- Upright in a corner of a driverless carrier's frame. It passes the body's weight to a suspension pin. 300 a year, used dry and indoors.
- Datum: x from the vehicle's middle plane, y from mid-length (nose negative), z from the floor; mm.
- Side sheet: inner face x −237; underside of its top flange z 259, inner fold radius 3. End sheet: edge x −217, outer face y −555.
- Suspension pin: 15 diameter along x, at y −577, z 75, with a 90° head 19 across. The nose's skin begins at x −238.
- Pin load: 3.7 kN upward, 9 inboard of x −217.
- Travel stop: shoulder screw pointing inward at y −540, z 135; shoulder 16, M12 end 18 long.
- Nose: two M6 screws along y, at x −227, z 40 and 215.
- M10 lifting eye from above, at x −227, y −540.

One piece has to tie together a pin, a stop, the nose and a lifting eye, so I make it a solid upright of 20 mm S235 plate. It is plasma cut, milled and drilled in a jig, then welded into the corner. The thickness fills the space between side and end sheet, and suits the stop: a 1.5 mm seat and 18 mm of thread end 0.5 mm short of the outer face.

The pin lies 22 mm ahead of the frame, so a toe 34 mm high reaches out to it. There 3.7 kN × 22 mm gives 81 N m, and 20 × 34² / 6 = 3,850 mm³ brings the stress to 21 MPa; the pin's overhang twists the toe with about as much shear. Fillets of 7 mm ease its roots.

A countersink sinks the pin's head flush, clear of the nose's skin. The nose's holes are 7 mm, which leaves its M6 screws some room to align it. A 3 mm chamfer at the top clears the side's fold.

The part in FreeCAD (millimetres):

```python
"""Mirrored post."""

import FreeCAD as App
import Part
from FreeCAD import Vector

HALF_WIDTH = 240
BODY_END = 555
DECK = 265
SHEET, BEND = 3, 3  # skin and its inside bend radius
LEAD_IN = 0.5
INSIDE, LEDGE = HALF_WIDTH - SHEET, DECK - SHEET
ROCKER_POST, ROCKER_POST_FOOT, POST_TOE_R, POST_TOE_ROOT = (20, 30), 30, 17, 7  # plate in the frame's corners
ROCKER_POST_X, ROCKER_POST_Y, ROCKER_POST_TOP = INSIDE - ROCKER_POST[0], BODY_END - ROCKER_POST[1] / 2, LEDGE - SHEET
EYE_X, EYE_THREAD = 227, 19  # under the end covers, for DIN 580 M10 eye bolts
NOSE_SCREW_X = 227
NOSE_SCREW_Z = (40, 215)
NOSE_SCREW_HOLE = 7
ROCKER_Y = 577
ROCKER_Z = 75
BALL_BORE = 15
ROCKER_PIN_SINK = 20
ROCKER_STOP_Z = 135
SHOULDER_D = 16
SHOULDER_SEAT = 1.5
SHOULDER_THREAD = (12, 18)
PITCH = {3: 0.5, 4: 0.7, 5: 0.8, 6: 1, 8: 1.25, 10: 1.5, 12: 1.75}
POINT = 0.3


def half_section(points):
    """A turned piece's half section through (diameter, z) points, in the XZ plane."""
    corners = [Vector(d / 2, 0, z) for d, z in points]
    return Part.Face(Part.makePolygon(corners + corners[:1]))


def core(d, pitch=None):
    """The tap drill of a thread."""
    return round(d - (pitch or PITCH[d]), 1)


def tap_depth(d, thread):
    """How deep the tap drill goes under a blind thread."""
    return thread + 3 * PITCH[d]


def blind(d, depth, drill, drilled):
    """The room of a blind hole and of the drill that went before; its mouth is at the origin and it runs to -z."""
    section = half_section([(0, 0), (d, 0), (d, -depth), (drill, -depth), (drill, -drilled), (0, -drilled - POINT * drill)])
    return section.revolve(Vector(0, 0, 0), Vector(0, 0, 1), 360)


def tapped(d, thread):
    return blind(d, thread, core(d), tap_depth(d, thread))


def make_rocker_post():  # carries a rocker's pin in its toe, the rocker's stop, the nose and an eye bolt
    width, depth = ROCKER_POST
    toe_bottom, toe_top = ROCKER_Z - POST_TOE_R, ROCKER_Z + POST_TOE_R
    corners = [Vector(ROCKER_POST_X, y, z) for y, z in (
        (-ROCKER_Y, toe_bottom),
        (-BODY_END, toe_bottom),
        (-BODY_END, ROCKER_POST_FOOT),
        (depth - BODY_END, ROCKER_POST_FOOT),
        (depth - BODY_END, ROCKER_POST_TOP),
        (-BODY_END, ROCKER_POST_TOP),
        (-BODY_END, toe_top),
        (-ROCKER_Y, toe_top),
    )]
    toe = Part.Arc(corners[-1], Vector(ROCKER_POST_X, -ROCKER_Y - POST_TOE_R, ROCKER_Z), corners[0]).toShape()
    outline = Part.Wire(Part.makePolygon(corners).Edges + [toe])
    post = Part.Face(outline).extrude(Vector(width, 0, 0))

    roots = [e for e in post.Edges
             if abs(e.CenterOfMass.y + BODY_END) < 1e-3
             and abs(abs(e.CenterOfMass.z - ROCKER_Z) - POST_TOE_R) < 1e-3]
    post = post.makeFillet(POST_TOE_ROOT, roots)
    top_edge = [e for e in post.Edges
                if abs(e.CenterOfMass.x - INSIDE) < 1e-3 and abs(e.CenterOfMass.z - ROCKER_POST_TOP) < 1e-3]
    post = post.makeChamfer(BEND, top_edge)  # clear of the side's fold

    for z in NOSE_SCREW_Z:
        post = post.cut(Part.makeCylinder(NOSE_SCREW_HOLE / 2, depth, Vector(NOSE_SCREW_X, -BODY_END, z), Vector(0, 1, 0)))

    pin, inward = Vector(INSIDE, -ROCKER_Y, ROCKER_Z), Vector(-1, 0, 0)
    post = post.cut(Part.makeCylinder(BALL_BORE / 2, width, pin, inward))
    sink = (ROCKER_PIN_SINK - BALL_BORE) / 2  # 90 degree countersink
    post = post.cut(Part.makeCone(ROCKER_PIN_SINK / 2, BALL_BORE / 2, sink, pin, inward))

    stop, outward = Vector(ROCKER_POST_X, -ROCKER_POST_Y, ROCKER_STOP_Z), Vector(1, 0, 0)
    post = post.cut(Part.makeCylinder(SHOULDER_THREAD[0] / 2, width, stop, outward))
    post = post.cut(Part.makeCylinder(SHOULDER_D / 2, SHOULDER_SEAT, stop, outward))
    post = post.cut(Part.makeCone(SHOULDER_D / 2 + LEAD_IN, SHOULDER_D / 2, LEAD_IN, stop, outward))

    eye = tapped(10, EYE_THREAD).translated(Vector(EYE_X, -ROCKER_POST_Y, ROCKER_POST_TOP))
    return post.cut(eye)


result = make_rocker_post().mirror(Vector(0, 0, 0), Vector(1, 0, 0))
Part.show(result)
```
